- Plate across the inside of a spotlight, between its fan and its electronics.
- Datum: the beam axis, seen from the front, x to the right, y up; sizes as (x, y).
- Held by M4 screws in four standoffs at radius 82 mm, on the diagonals.
- Front: an 80 × 25 mm fan with 71.5 mm hole pitch and a 32 mm hub, centred. It draws air through the plate and must come off with the electronics in place.
- Rear: a power supply, 103.4 × 62 mm, centred at (0, -43), with M3 screws 80 × 38 mm apart. A driver board, 103.6 × 52.8 mm, centred at (0, 50), on spacers in 5 mm holes, 95.25 × 44.45 mm apart.
- Slides in from behind through a 203.6 mm bore, past M4 bushes that reach in to radius 98 mm at the top and at 90, 120 and 240 degrees anticlockwise, and an M6 bush to 96.5 mm at 225.
- Passes the LED and fan cables, holds the mains and control wires, and takes an earth screw.
- No wire or finger may reach the fan.
- 4,000 a year.

This is a flat disc with many holes, so it is laser cut from 1.2 mm galvanised DX51D and needs no bending or coating. At 201 mm across it leaves 1.3 mm all round in the bore. Five round notches in the rim let it slide past the bushes.

The fan's position is the main choice. Set square, its screws would lie under the supply and the driver board. Turned onto its corner, two of them fall at (±50.6, 0), in the 35.6 mm gap between the two, and two are enough for so light a fan.

The fan's guard is cut into the plate itself: 48 hexagons, 8 mm across flats with 1.2 mm webs, in a ring round the hub. They open about 2,660 mm² and keep fingers and wires out.

A 19 mm hole at (68, 18) takes a grommet for the cables to the front. Two pairs of small holes at the other side take cable ties for the mains and control wires, with the earth bush's hole between them.

CAD program (CadQuery, mm):

```python
"""Carrier."""

from math import cos, hypot, radians, sin, sqrt
import cadquery as cq

M3_HOLE = 3.2
M4_HOLE = 4.5
WALL = 1.2
SKIRT_R = 103
DOME_SCREW_ANGLES = (0, 120, 240)
BUSH_HOLE = {4: 6.7, 6: 8.7, 8: 11.1}
SPACER_HOLE = 5
BOND_ANGLE = 225
SKIRT_EARTH_ANGLE = 90
POST_R = 82
CARRIER_R, CARRIER_T, PASS_D = 100.5, WALL, {4: 16, 6: 20}  # notches pass the bushes; a third of the fan's air runs back round the rim
GRILLE_R, GRILLE_CELL, GRILLE_WEB = (15, 34), 8, 1.2  # a honeycomb keeps wires and fingers out of the fan
TIE_AT = ((-68, -40), (-68, 40))
TIE_SPAN = 8
FAN_PITCH = 71.5
MODULE_PITCH = (95.25, 44.45)
MODULE_Y = 50
SUPPLY_PITCH = (80, 38)
SUPPLY_Y = -43
GROMMET_AT = (68, 18)
GROMMET_HOLE = 19
EARTH_AT = (-70, -20)


def ring(radius, count, start=0):
    return [(radius * cos(radians(start + 360 * k / count)), radius * sin(radians(start + 360 * k / count))) for k in range(count)]


def grid(length, width, y=0):
    return [(i * length / 2, y + j * width / 2) for i in (-1, 1) for j in (-1, 1)]


def on_wall(angle, radius):
    """A place on a round wall, turned by angle from the top."""
    return (-radius * sin(radians(angle)), radius * cos(radians(angle)))


POSTS = ring(POST_R, 4, 45)
MODULE_POSTS, SUPPLY_POSTS = grid(*MODULE_PITCH, MODULE_Y), grid(*SUPPLY_PITCH, SUPPLY_Y)
SKIRT_NUTS = [on_wall(angle, SKIRT_R) for angle in (*DOME_SCREW_ANGLES, SKIRT_EARTH_ANGLE)]
BOND_NUT = on_wall(BOND_ANGLE, SKIRT_R)
FAN_SCREWS = ring(FAN_PITCH / sqrt(2), 2)  # the fan stands on a corner, so that two of its screws lie between supply and driver
HONEYCOMB = [((i + j / 2) * (GRILLE_CELL + GRILLE_WEB), j * sqrt(3) / 2 * (GRILLE_CELL + GRILLE_WEB)) for i in range(-4, 5) for j in range(-4, 5)]
GRILLE = [at for at in HONEYCOMB if GRILLE_R[0] < hypot(*at) < GRILLE_R[1]]
TIE_HOLES = [(x + side * TIE_SPAN / 2, y) for x, y in TIE_AT for side in (-1, 1)]


def drilled_disc(radius, thick, *holes):
    """A flat disc with holes, each given as (places, diameter)."""
    disc = cq.Workplane("XY").circle(radius).extrude(thick)
    for places, hole in holes:
        disc = disc.cut(cq.Workplane("XY").pushPoints(places).circle(hole / 2).extrude(thick))
    return disc


carrier = drilled_disc(CARRIER_R, CARRIER_T, (FAN_SCREWS + POSTS, M4_HOLE), (MODULE_POSTS, SPACER_HOLE), (SUPPLY_POSTS + TIE_HOLES, M3_HOLE),
                       ([GROMMET_AT], GROMMET_HOLE), ([EARTH_AT], BUSH_HOLE[4]), (SKIRT_NUTS, PASS_D[4]), ([BOND_NUT], PASS_D[6]))
cell = (
    cq.Workplane("XY")
    .polygon(6, GRILLE_CELL / cos(radians(30)))
    .extrude(CARRIER_T)
    .rotate((0, 0, 0), (0, 0, 1), 30)
    .val()
)
grille = cq.Workplane("XY").pushPoints(GRILLE).eachpoint(lambda loc: cell.moved(loc))

result = carrier.cut(grille)
```
